A toy rover's wheel has six slanted rollers between two halves. This is the inner half, facing the rover. z runs inward along the axle from the wheel's middle plane.

- It closes on the outer half at z = 0. A boss comes through its centre, 11 mm across at z = 0 and 10.7 mm at its end, z = 8.
- Three pegs of 2.37 mm, 1.8 mm long, at 10.3 mm radius, 60°, 180° and 300°.
- Three 2.2 x 8 screws at 9.3 mm radius, 0°, 120° and 240°, heads on this side. They need 6 mm in the outer half.
- Rollers 36 mm long turn on 2 x 41 mm pins, middles at 24.5 mm radius, every 60° from 0°, slanted 45°. Seen from the rover, their near ends lie counterclockwise. This half holds those ends.
- An 8.6 mm drive collar lies on the axis up to z = 17.2.
- Load: 10 N on any roller. Dry sand. Yearly need: 90,000.

This half clamps the pins' inner ends and leaves the middle open for the drive collar and the screwdriver. A cup does both.

It is moulded in ABS. The floor is 1.8 mm thick, so an 8 mm screw keeps 6.2 mm for the outer half. The wall leans outward from 14.4 to 15.7 mm radius, which gives draft inside and out and room round the screw heads.

A saw-toothed rim at the open end carries six slanted lugs. Each has a saddle for a pin end, open toward the middle plane. It is formed along the draw, and when the halves meet, the pin can't leave it. When the wheel stands on a roller's end, nearly all of the 10 N falls on one saddle. Its lead-in leaves 1.8 mm of the 2 mm pin to bear, so the pressure is up to 10 / (2 x 1.8), about 2.8 MPa, which is little for ABS.

The peg holes have 0.18 mm of play and the screw holes 0.22 mm, so the pegs, not the screws, set the angle between the halves.

The part in FreeCAD (millimetres):

```python
"""Hub plate right-hand."""

import math
import FreeCAD as App
import Part
from FreeCAD import Vector

WALL = 1.8
PLAY = 0.3  # end float of moulded pieces
CASE_SCREW = (2.2, 8)
CLEAR = 1.1
ROLLERS, ROLLER_ANGLE = 6, 45
ROLLER_PITCH = 24.5  # axle to the middle of a roller
ROLLER_END = 18
ROLLER_PIN_L = 41
LUG_END, LUG_D = 22.5, 7.2
LUG_PLAN = [(16.2, 11.6), (27.3, 11.6), (27.3, 17, 2.8), (16.6, 17)]
RIM_Z, HUB_FACE = 14.5, 17  # faces of the rim, toward the middle plane and toward the rover
RIM_TOOTH = [(26.6, -11.2), (25.2, 0), (19.2, 9), (19.2, 12.5), (25.4, 12.5), (25.4, 15)]
CUP_R, CUP_FOOT_R = 15.7, 14.4
DISH_R = 13.9
HUB_SCREW_R, HUB_SCREWS, HUB_PEG_R, HUB_PEG_D = 9.3, 3, 10.3, 2.4
FREE = 0.15
PIN_D = 2
AXLE = Vector(0, 0, 1)


def slope(degrees):
    return math.tan(math.radians(degrees))


LUG_START = ROLLER_END + PLAY


def outline(corners, z, inset=0):
    """A closed wire at z through counterclockwise corners (u, v) or (u, v, radius), moved inward by inset."""
    points = [Vector(c[0], c[1], z) for c in corners]
    count = len(points)
    normals = []  # inward normal of the side that leaves each corner
    for i in range(count):
        side = points[(i + 1) % count] - points[i]
        normals.append(Vector(-side.y, side.x, 0).normalize())
    ends, arcs = [], []
    for i, corner in enumerate(corners):
        n1, n2 = normals[i - 1], normals[i]
        inward = (n1 + n2) * (1 / (1 + n1.dot(n2)))
        p = points[i] + inward * inset
        if len(corner) > 2:
            r = corner[2] - inset
            centre = p + inward * r
            first, last = centre - n1 * r, centre - n2 * r
            middle = centre - (n1 + n2).normalize() * r
            arcs.append(Part.Arc(first, middle, last).toShape())
            ends.append((first, last))
        else:
            arcs.append(None)
            ends.append((p, p))
    edges = []
    for i in range(count):
        if arcs[i]:
            edges.append(arcs[i])
        edges.append(Part.LineSegment(ends[i][1], ends[(i + 1) % count][0]).toShape())
    return Part.Wire(edges)


def prism(corners, start, end, taper=0):
    """An outline extruded along Z; taper narrows it toward its end."""
    if taper:
        inset = abs(end - start) * slope(taper)
        return Part.makeLoft([outline(corners, start), outline(corners, end, inset)], True, True)
    return Part.Face(outline(corners, start)).extrude(Vector(0, 0, end - start))


def pad(us, vs, start, end, taper=0):
    """A rectangle that spans us and vs, extruded along Z."""
    return prism([(us[0], vs[0]), (us[1], vs[0]), (us[1], vs[1]), (us[0], vs[1])], start, end, taper)


def post(d, places, start, end):
    """Round bosses or holes along Z, d across."""
    return [Part.makeCylinder(d / 2, end - start, Vector(x, y, start)) for x, y in places]


def turned(profile):
    """A revolve of (radius, z) about Z."""
    points = [Vector(r, 0, z) for r, z in profile]
    return Part.Face(Part.makePolygon(points + points[:1])).revolve(Vector(0, 0, 0), AXLE, 360)


def around(radius, count, first=0):
    return [(radius * math.cos(a), radius * math.sin(a)) for a in (math.radians(first + k * 360 / count) for k in range(count))]


def each_roller(shape):
    """Copies of a shape, one for each roller of the wheel."""
    return [shape.rotated(Vector(0, 0, 0), AXLE, k * 360 / ROLLERS) for k in range(ROLLERS)]


def roller_place(hand):
    """The first roller of a wheel, its z toward this half's lug."""
    return App.Placement(Vector(ROLLER_PITCH, 0, 0), App.Rotation(Vector(1, 0, 0), -hand * ROLLER_ANGLE))


def pin_saddle():
    """Takes a roller pin's end. It is open toward the wheel's middle, so that it is moulded in the line of draw and hub and plate trap the pin"""
    r, end = PIN_D / 2, ROLLER_PIN_L / 2 + 0.03
    place = roller_place(1)
    roof_start, roof_end, heel = (place.multVec(Vector(0, across, along)) for across, along in ((-r, LUG_START - 1), (-r, end), (r - 0.15, end)))
    section = [(roof_start.y, roof_start.z), (roof_end.y, roof_end.z), (heel.y, heel.z), (heel.y + 0.06, 9), (roof_start.y, 9)]
    points = [Vector(ROLLER_PITCH - PIN_D, y, z) for y, z in section]
    saddle = Part.Face(Part.makePolygon(points + points[:1])).extrude(Vector(2 * PIN_D, 0, 0))
    saddle = saddle.common(pad((ROLLER_PITCH - r - 0.03, ROLLER_PITCH + r + 0.03), (0, 20), 9, HUB_FACE, taper=0.6))
    lead_in = pad((-r - 0.5, r + 0.5), (-r - 0.5, 5), LUG_START - 0.1, LUG_START + 0.5, taper=45)
    return saddle.fuse(lead_in.transformed(place.toMatrix())).removeSplitter()


def lugged_rim():
    """The saw-toothed rim with its six slanted lugs."""
    r, saddle = LUG_D / 2, pin_saddle()
    lug = prism([(-12, -r), (r, -r, r - 0.2), (r, r, r - 0.2), (-12, r)], LUG_START, LUG_END, taper=12)
    lug = lug.transformed(roller_place(1).toMatrix())
    lug = lug.common(prism(LUG_PLAN, 0, HUB_FACE - 0.1))
    corners = []
    for k in range(ROLLERS):
        turn = App.Rotation(AXLE, k * 360 / ROLLERS)
        for x, y in RIM_TOOTH:
            p = turn.multVec(Vector(x, y, 0))
            corners.append((p.x, p.y))
    rim = prism(corners, RIM_Z, HUB_FACE)
    rim = rim.fuse(each_roller(lug)).removeSplitter()
    facet = prism([(15.4, 14.2), (26, 14.2), (22.5, 21.5)], HUB_FACE + 0.1, HUB_FACE - 1, taper=40)  # facet behind each lug
    rim = rim.cut(each_roller(facet))
    rim = rim.cut(each_roller(saddle))
    return rim.cut(post(2 * CUP_R - 1, [(0, 0)], RIM_Z - 1, HUB_FACE + 1))


HUB_PEGS = around(HUB_PEG_R, HUB_SCREWS, 180 / HUB_SCREWS)


def make_hub_plate_right_hand():
    cup = turned([(5.6, 0), (CUP_FOOT_R, 0), (CUP_R, RIM_Z), (CUP_R, HUB_FACE), (DISH_R, HUB_FACE), (12.8, WALL), (5.6, WALL)])
    plate = lugged_rim().fuse(cup).removeSplitter()
    plate = plate.cut(post(CASE_SCREW[0] * CLEAR, around(HUB_SCREW_R, HUB_SCREWS), 0, WALL))
    plate = plate.cut(post(HUB_PEG_D + FREE, HUB_PEGS, 0, WALL))
    return plate.removeSplitter()


result = make_hub_plate_right_hand()
Part.show(result)
```
